In a benchtop drill press the belt pulley stays at one height while the spindle slides down through it. This part carries the pulley in its bearings and turns the spindle. Heights are from the lower bearing's underside.
- Bearings: two 6203 (bore 17 mm, inner ring 24.4 mm outside), with a spacer 28 mm high in all. They go on from above and must not shift.
- Spindle: 11.8 mm, with four grooves 3 mm wide whose floors lie 4.4 mm from the axis. It enters from below at assembly. Its top is at 75 mm when raised and at 25 mm at full stroke.
- Pulley: 1:20 taper, 16 mm at height 57 and 17 mm at height 37. A left-hand M16 x 1 nut, 7 mm high, draws it down.
- Torque 4 N m, up to 2,596 rpm; belt pull about 150 N sideways.
- Nothing may reach more than 7 mm below the datum.
- 5,000 a year.

The spindle's top comes down to 25 mm, so the four keys sit at the sleeve's lower end. About 23 mm of them still engages at full stroke, and 4 N m presses the flanks with 4,000 / (5.25 × 4 × 1.3 × 23) = 6 N/mm².

It is turned from C45 bar. Above 28 mm the bore opens to 12.2 mm, which clears the spindle and leaves only the lower part to broach. A wide cone at the lower mouth leads the spindle's grooves onto the keys.

The bearing seat is ground to 17.01 mm for a light press. Everything above it is 16.96 mm or less, so both bearings slide freely until they reach the seat. A 22 mm collar holds them from below and stays within the 24.4 mm inner ring; a circlip groove at 28 mm holds them from above.

The pulley's cone is ground too. A 2 mm relief separates it from the thread, and gives the threading tool a place to start.

CAD program (build123d, mm):

```python
"""Drive sleeve. Its origin is the shoulder under the lower bearing"""

from math import radians, tan
from build123d import *

Z = Vector(0, 0, 1)
CUT = Mode.SUBTRACT
PLAY = 0.05  # running fit, off each flank of the keys
TIGHT = 0.01  # bearing seats
SLEEVE_BEARING = (17, 24.4, 40, 12)
SHAFT_GROOVE_W = 1.1
SPLINE_D, SPLINE_W, SPLINE_ROOT, SPLINES = 11.8, 3, 4.4, 4
SLEEVE_Z = 495
SPACER_H = 4
SLEEVE_GROOVE_D, SLEEVE_LAND = 16.2, 3.5  # for DIN 471 17 x 1, and the seat's length past the bearings
SLEEVE_BORE, SLEEVE_LEAD_IN, SLEEVE_COLLAR_D, SLEEVE_COLLAR_H, SLEEVE_RELIEF_D, SLEEVE_RELIEF_W = 12.2, 3.5, 22, 3, 14.7, 2
SLEEVE_STACK = 2 * SLEEVE_BEARING[3] + SPACER_H
SPINDLE_STEPS = (97.5, 87, 74, 61, 48)
PULLEY_Z = 502
GROOVE_PITCH = 10
PULLEY_H = GROOVE_PITCH * len(SPINDLE_STEPS)
CONE_H = 20
PULLEY_THREAD = 16
PULLEY_NUT_H = 7


def level(z):
    """Plan view at a height: (x, y), facing up."""
    return Plane.XY.offset(z)


def outline(plane, *corners):
    """A polygon; a corner's third number rounds it."""
    with BuildSketch(plane) as sketch:
        with BuildLine():
            Polyline(*[c[:2] for c in corners], close=True)
        make_face()
        for u, v, radius in (c for c in corners if len(c) == 3 and c[2]):
            fillet(sketch.vertices().sort_by_distance((u, v, 0))[0], radius)
    return sketch.sketch


def disc(at, way, d):
    with BuildSketch(Plane(at, z_dir=way)) as sketch:
        Circle(d / 2)
    return sketch.sketch


def boss(at, way, d, length, draft=0):
    extrude(disc(at, way, d), length, taper=draft)


def bore(at, way, d, depth):
    bores([at], way, d, depth)


def bores(places, way, d, depth):
    extrude([disc(at, way, d).face() for at in places], depth, mode=CUT)


def turned(*profile, at=(0, 0, 0), way=Z, mode=Mode.ADD):
    """Revolves (radius, height) corners about an axis."""
    frame = Plane(at, z_dir=way)
    revolve(outline(Plane(at, x_dir=frame.x_dir, z_dir=-frame.y_dir), *profile), Axis(at, way), mode=mode)


def lead_in(at, way, d, size=0.5):
    """Chamfers the mouth of a hole that runs along way."""
    turned((0, 0), (d / 2 + size, 0), (d / 2 - size, 2 * size), (0, 2 * size), at=at, way=way, mode=CUT)


def ring(inside, outside, height):
    with BuildPart() as piece:
        boss((0, 0, 0), Z, outside, height)
        bore((0, 0, 0), Z, inside, height)
    return piece.part


SLEEVE_NUT_H = PULLEY_Z + PULLEY_H - SLEEVE_Z
SLEEVE_END_H = SLEEVE_NUT_H + PULLEY_NUT_H + 1.5


def sleeve_skin():
    """The ground faces, from above: the pulley's 1:20 cone and the seat of both 6203 bearings."""
    seat, cone = (SLEEVE_BEARING[0] + TIGHT) / 2, [(PULLEY_THREAD / 2 + h / 40, SLEEVE_NUT_H - h) for h in (SLEEVE_RELIEF_W, CONE_H - 0.8)]
    return [*cone, (cone[1][0], SLEEVE_STACK + SLEEVE_LAND + 1), (seat, SLEEVE_STACK + SLEEVE_LAND), (seat, 0)]


def sleeve_spline():
    """The broached hole, with four keys."""
    with BuildSketch(level(-SLEEVE_COLLAR_H)) as sketch:
        Circle(SPLINE_D / 2 + 0.1)
        with PolarLocations(SPLINE_ROOT + 1.2, SPLINES):
            Rectangle(2, SPLINE_W - 2 * PLAY, mode=CUT)
    return sketch.sketch


thread, relief, collar, inside = PULLEY_THREAD / 2, SLEEVE_RELIEF_D / 2, SLEEVE_COLLAR_D / 2, SLEEVE_BORE / 2
with BuildPart() as sleeve:
    turned((thread - 0.6, SLEEVE_END_H), (thread, SLEEVE_END_H - 0.6), (thread, SLEEVE_NUT_H), (relief, SLEEVE_NUT_H), (relief, SLEEVE_NUT_H - SLEEVE_RELIEF_W),
           *sleeve_skin(), (collar, 0), (collar, -SLEEVE_COLLAR_H), (0, -SLEEVE_COLLAR_H),
           (0, SLEEVE_STACK - inside * tan(radians(20))), (inside, SLEEVE_STACK), (inside, SLEEVE_END_H))
    with Locations((0, 0, SLEEVE_STACK)):
        add(ring(SLEEVE_GROOVE_D, SLEEVE_COLLAR_D, SHAFT_GROOVE_W), mode=CUT)
    extrude(sleeve_spline(), SLEEVE_END_H, mode=CUT)
    lead_in((0, 0, -SLEEVE_COLLAR_H), Z, 2 * SPLINE_ROOT, SLEEVE_LEAD_IN)

result = sleeve.part
```
